This rib ends a wing panel at a joint that is parted for transport. Datum: leading edge, x aft, z up from the chord line.

- Wing section: chord 1,280 mm, 133 mm above the line at x = 474, 44 below at x = 192.
- Spars: carbon tubes of 100 mm at (384, 42.3) and 25 mm at (896, 40).
- The next panel stands 8 mm away and rises 3.2° more. Its 10 mm pin, at (760, 60) in its own frame, enters this rib and stops twist. The pin's 14 mm collar comes up against this rib, and stops the panel where its bolt holes line up. Pin load: 100 N.
- A connector body, 40 × 16 mm, sits at (200, 35), and its flange pushes on the rib when the panels mate.
- A charge controller, 90 × 52 mm, passes through at (108, 18). Its cooling plate has 2.9 mm screws 108 mm apart, which go through the rib into bosses glued behind it.
- A 2 mm nose shell and a 1 mm edge strip, 32 mm wide, lie flush. Film pulls from one side only.
- -70 °C; four a year.

Several things push on this rib at small spots, and the film pulls it from one side. I use 3 mm plywood, laser-cut: the pin's 100 N over 10 × 3 mm is 3.3 MPa, which plywood bears well.

The pin's hole is 10.5 mm, for easy entry. It sits 0.5 mm lower than the pin's height in its own panel, because the pin slopes down at 3.2° across the gap and half the rib: 9.5 × tan 3.2° = 0.5. A solid pad 76 mm across surrounds it and ties into the truss.

The nose stays solid round the controller and the connector, with one opening between connector and spar. Behind the spar, diagonals 9 mm wide divide the web into triangles, and a last opening lies behind the rear spar.

Tube holes have 0.15 mm a side for glue. The outline steps in 2.1 mm for the nose shell and 1.1 mm for the edge strip.

The model, in CadQuery:

```python
"""Mid end rib. The origin is at the leading edge, in the middle of the thickness. X points forward, so the brief's x is negative here, and the brief's z is Y."""

import math
import cadquery as cq

GLUE = 0.1
SEAT = 0.15
BLEND, BLEND_MOST = 0.42, 45  # share of its shorter side that rounds each corner of a wing section, and the longest such stretch
NOSE_T = 2
STRIP_T = 1
STRIP_W = 32
STRONG_T, RIB_RIM, RIB_STRUT, RIB_TAIL = 3, 13, 9, 22
WING_FOIL = [(100, 0.12), (70, 7.2), (58, 8.85), (47, 9.9), (37, 10.4), (28, 10.2), (20, 9.4), (13.5, 8.1), (8, 6.4), (3.5, 4.3), (0, 1.5), (0, -0.9), (2.5, -2.3), (7, -3.15), (15, -3.4), (30, -2.75), (62, -1.1), (100, 0)]
WING_NOSE = (7.5, 12.5)
CHORD = 1280
MID_RISE = 2.3
OUTER_RISE = 3.2
PANEL_GAP = 8
SPAR_X, CENTRE_SPAR_Z = -0.3 * CHORD, 36
MID_SPAR = (100, 0.8)
REAR_SPAR, REAR_SPAR_AT = (25, 0.5), (-0.7 * CHORD, 40)
MID_LAP = 300
MID_SPAR_Z = CENTRE_SPAR_Z + (MID_LAP / 2 + PANEL_GAP) * math.tan(math.radians(MID_RISE))
DRAG_AT = (-760, 60)
DRAG_D = 10
PLUG_AT = (-200, 35)
PLUG = (40, 16, 18)
TRACKER_AT = (-108, 18)
TRACKER = (90, 52, 20)
COOLER_HOLES = 108


def foil(shape, chord):
    """A wing section: its corners, and how far the arc at each reaches along the sides."""
    corners = [cq.Vector(-chord * u / 100, chord * v / 100) for u, v in shape]
    sides = [(b - a).Length for a, b in zip(corners, corners[1:])]
    return corners, [0, *(min(BLEND * p, BLEND * q, BLEND_MOST) for p, q in zip(sides, sides[1:])), 0]


def contour(section, start, stop, depth):
    """The ends of the straights of a section between two places, moved inward by depth."""
    corners, reach = section
    points = []
    for k in range(int(start), math.ceil(stop)):
        a, b = corners[k : k + 2]
        along = (b - a).normalized()
        inward = cq.Vector(along.y, -along.x) * depth
        first = (a + (b - a) * (start - k) if k <= start else a + along * reach[k]) + inward
        last = (a + (b - a) * (stop - k) if k + 1 >= stop else b - along * reach[k + 1]) + inward
        points += [(first.x, first.y), (last.x, last.y)]
    return points


def heights(section, x):
    """The lower and the upper surface at x."""
    found = [a.y + (b.y - a.y) * (x - a.x) / (b.x - a.x) for a, b in zip(section[0], section[0][1:]) if min(a.x, b.x) <= x < max(a.x, b.x)]
    return min(found), max(found)


def trace(path, points):
    """Continue a path from the first point, along straights joined by tangent arcs."""
    for k in range(0, len(points), 2):
        if k:
            path = path.tangentArcPoint(points[k], relative=False)
        path = path.lineTo(*points[k + 1])
    return path


def band(section, places, top, under):
    """A strip along a section, between two depths below its surface."""
    outer, inner = contour(section, *places, top), contour(section, *places, under)
    path = trace(cq.Workplane("XY").moveTo(*outer[0]), outer).lineTo(*inner[-1])
    return trace(path, inner[::-1]).close().extrude(thickness, both=True)


def window(points, radius=4):
    """An opening in a truss whose struts have these middle lines."""
    return (
        cq.Workplane("XY")
        .polyline(points)
        .close()
        .offset2D(-RIB_STRUT / 2 - radius, "intersection")
        .offset2D(radius, "arc")
        .extrude(thickness, both=True)
    )


def truss(section, front, rear, count, rim=RIB_RIM):
    """The openings of one stretch of a rib: a single four-sided one, or triangles between that many diagonals."""
    steps = [front + (rear - front) * k / max(count, 1) for k in range(max(count, 1) + 1)]
    nodes = [((x, heights(section, x)[0] + rim - RIB_STRUT / 2), (x, heights(section, x)[1] - rim + RIB_STRUT / 2)) for x in steps]
    if not count:
        return [window([*nodes[0], *nodes[1][::-1]])]
    zigzag = [nodes[0][1], *(pair[k % 2] for k, pair in enumerate(nodes)), nodes[-1][1 - count % 2]]
    return [window(zigzag[k : k + 3]) for k in range(count + 1)]


def oblong(at, length, width, radius):
    return cq.Workplane("XY").box(length, width, 2 * thickness).edges("|Z").fillet(radius).translate((*at, 0))


def disc(x, y, d):
    return cq.Workplane("XY").center(x, y).circle(d / 2).extrude(thickness, both=True)


def seat(size):
    """The hole that a tube is bonded in."""
    return size[0] + 2 * SEAT


def drag_socket(rise):
    return (PANEL_GAP + STRONG_T / 2) * math.tan(math.radians(rise)), DRAG_D + 0.5


section = foil(WING_FOIL, CHORD)
thickness = STRONG_T
drag = drag_socket(OUTER_RISE)

corners, sides = section[0], len(section[0]) - 1
collar, edge = MID_SPAR[0] / 2 + RIB_RIM - 3, corners[0].x
behind = REAR_SPAR_AT[0] - REAR_SPAR[0] / 2 - 8
openings = truss(section, SPAR_X - collar, 2 * REAR_SPAR_AT[0] - behind, max(round((SPAR_X - collar - behind) / 125), 1))
openings += truss(section, SPAR_X + collar, PLUG_AT[0] - PLUG[0], 0)
openings += truss(section, behind, (behind + edge) / 2 + 10, 0, rim=10)
holes = [
    (SPAR_X, MID_SPAR_Z, seat(MID_SPAR)),
    (*REAR_SPAR_AT, seat(REAR_SPAR)),
    (DRAG_AT[0], DRAG_AT[1] - drag[0], drag[1]),
    (TRACKER_AT[0] - COOLER_HOLES / 2, TRACKER_AT[1], 3.3),
    (TRACKER_AT[0] + COOLER_HOLES / 2, TRACKER_AT[1], 3.3),
]

# A truss rib, stepped for the nose shell. It ends on the trailing-edge strip.
lap = (STRIP_W + GLUE) / (corners[-1] - corners[-2]).Length
surface = contour(section, 0, sides, 0)
result = (
    trace(cq.Workplane("XY").moveTo(*surface[0]), surface)
    .close()
    .extrude(thickness / 2, both=True)
    .cut(band(section, (WING_NOSE[0] - 0.01, WING_NOSE[1] + 0.01), -1, NOSE_T + GLUE))
    .cut(band(section, (sides - lap, sides), -1, STRIP_T + GLUE))
    .cut(cq.Workplane("XY").box(CHORD, CHORD, 2 * thickness).translate((edge + RIB_TAIL - CHORD / 2, 0, 0)))
)

pad = disc(*DRAG_AT, 76)
for opening in openings:
    result = result.cut(opening.cut(pad))

result = result.cut(oblong(PLUG_AT, PLUG[0] + 2 * SEAT, PLUG[1] + 2 * SEAT, 3))
result = result.cut(oblong(TRACKER_AT, TRACKER[0] + 1, TRACKER[1] + 1, 3))
for hole in holes:
    result = result.cut(disc(*hole))
```
